A strapped 900 g battery must not slide on the smooth top plate of a quadcopter, nor rest on screw heads. This layer goes between them. Datum: the board stack's centre, x to starboard, y to the nose; features are mirrored to port.

- The plate is 28 mm wide, and 30.6 mm from y -32 to -44.
- Free length: from a camera mount ending at y 26.5 to a plug window starting at y -102.
- Two screw heads, 5.7 mm across and 1.65 mm high, stand at (±10, -38).
- Strap slots, x 2.4 to 6.8, run from y 20.5 to 0, -6.5 to -27.5, and -64.5 to -88. Two tie slits, 11 × 2.3 mm, cross the middle at y -46 and -54. All must stay open.
- The battery presses with 40 N at full throttle.
- Outdoor use, up to 60 °C in a vehicle.
- 3,000 a year.

The screw heads set the thickness. At 2 mm the pad stands 0.35 mm above them, and 40 N over some 27 cm² is only 0.015 MPa, too little to press it down that far.

EPDM grips the battery and stands weather and heat. It comes as self-adhesive sheet, so a steel-rule die cuts the outline and all openings in one stroke, and the pad needs no other fixing.

It runs from y 25 to -92.5 and follows the plate's edge 0.3 mm inside it, swell included. The strap slots and tie slits repeat the plate's own, and two 6 mm holes clear the heads.

The top has slanting ribs, 0.18 mm deep at 1.4 mm pitch. The die can't form these, so they depend on buying a ribbed sheet; a plain one fits just as well.

The part in build123d (millimetres):

```python
"""Battery pad. Self-adhesive underneath, with fine slanting ribs on top."""

import math
from build123d import *

PAD_T = 2
EDGE = 0.3  # the pad's sides lie this far inside the plate's edge
REAR_POST = (10, -38)
TOP_X = 14
SWELL_X, SWELL_L, SWELL_RUN = 15.3, 12, 3.5
STRAP_SLOTS = [(20.5, 0), (-6.5, -27.5), (-64.5, -88)]  # from y to y, along their inner edges
STRAP_X, STRAP_W, STRAP_R, STRAP_SLANT = 4.6, 4.4, 1.2, (1.5, 3)
TIE_SLITS = [(-46, -1), (-54, 1)]  # y of the ends, bow of the middle
TIE_L, TIE_W = 8.6, 2.3
PAD_FRONT, PAD_REAR, PAD_R, PAD_HOLE_D = 25, -92.5, 2, 6
RIB_PITCH, RIB_H, RIB_ANGLE = 1.4, 0.18, -42


def along(origin, angle, u, v=0):
    """The point u along a direction and v to its left."""
    c, s = math.cos(math.radians(angle)), math.sin(math.radians(angle))
    return origin[0] + u * c - v * s, origin[1] + u * s + v * c


def pairs(*points):
    """Starboard points, each with its twin to port."""
    return [(side * x, y) for x, y in points for side in (1, -1)]


def both_sides(half):
    """A symmetric outline from its starboard corners."""
    return half + [(-x, y, r) for x, y, r in reversed(half) if x]


def rounded(corners):
    """The face within corners (x, y, radius)."""
    with BuildSketch(mode=Mode.PRIVATE) as outline:
        with BuildLine():
            FilletPolyline(*[(x, y) for x, y, _ in corners], radius=[r for *_, r in corners], close=True)
        make_face()
    return outline.sketch


def bent_slot(points, width):
    """A round-ended slot along a broken line."""
    with BuildSketch(mode=Mode.PRIVATE) as slot:
        for a, b in zip(points, points[1:]):
            SlotCenterPoint(((a[0] + b[0]) / 2, (a[1] + b[1]) / 2), b, width)
    return slot.sketch


SWELL = [(x, REAR_POST[1] + dy, 5) for x, dy in
         ((TOP_X, SWELL_L / 2 + SWELL_RUN), (SWELL_X, SWELL_L / 2), (SWELL_X, -SWELL_L / 2), (TOP_X, -SWELL_L / 2 - SWELL_RUN))]
PAD_OUTLINE = both_sides([(x - EDGE, y, r) for x, y, r in [(TOP_X, PAD_FRONT, PAD_R), *SWELL, (TOP_X, PAD_REAR, PAD_R)]])
STRAP_OUTLINES = [[(side * (STRAP_X + dx), y, STRAP_R) for dx, y in
                   ((-STRAP_W / 2, front), (STRAP_W / 2, front - STRAP_SLANT[0]), (STRAP_W / 2, rear + STRAP_SLANT[1]), (-STRAP_W / 2, rear))]
                  for front, rear in STRAP_SLOTS for side in (1, -1)]
TIE_LINES = [[(-TIE_L / 2, y), (0, y + bow), (TIE_L / 2, y)] for y, bow in TIE_SLITS]


def strap_slots():
    """Strap slots and cable tie slits, through top plate and pad alike."""
    with BuildSketch(mode=Mode.PRIVATE) as slots:
        for corners in STRAP_OUTLINES:
            add(rounded(corners))
        for line in TIE_LINES:
            add(bent_slot(line, TIE_W))
    return slots.sketch


length, middle = PAD_FRONT - PAD_REAR, (0, (PAD_FRONT + PAD_REAR) / 2)
ribs = round(length / RIB_PITCH)
crests = [(k * RIB_PITCH / 2, PAD_T - RIB_H * (k % 2)) for k in range(-ribs, ribs + 1)]
across = Plane(origin=middle, x_dir=along((0, 0), RIB_ANGLE + 90, 1), z_dir=along((0, 0), RIB_ANGLE, 1))
with BuildPart() as pad:
    with BuildSketch(across):
        Polygon((crests[0][0], 0), (crests[-1][0], 0), *reversed(crests), align=None)
    extrude(amount=length / 2, both=True)
    with BuildSketch():
        add(rounded(PAD_OUTLINE))
        add(strap_slots(), mode=Mode.SUBTRACT)
        with Locations(*pairs(REAR_POST)):
            Circle(PAD_HOLE_D / 2, mode=Mode.SUBTRACT)
    extrude(amount=2 * PAD_T, both=True, mode=Mode.INTERSECT)

result = pad.part
```
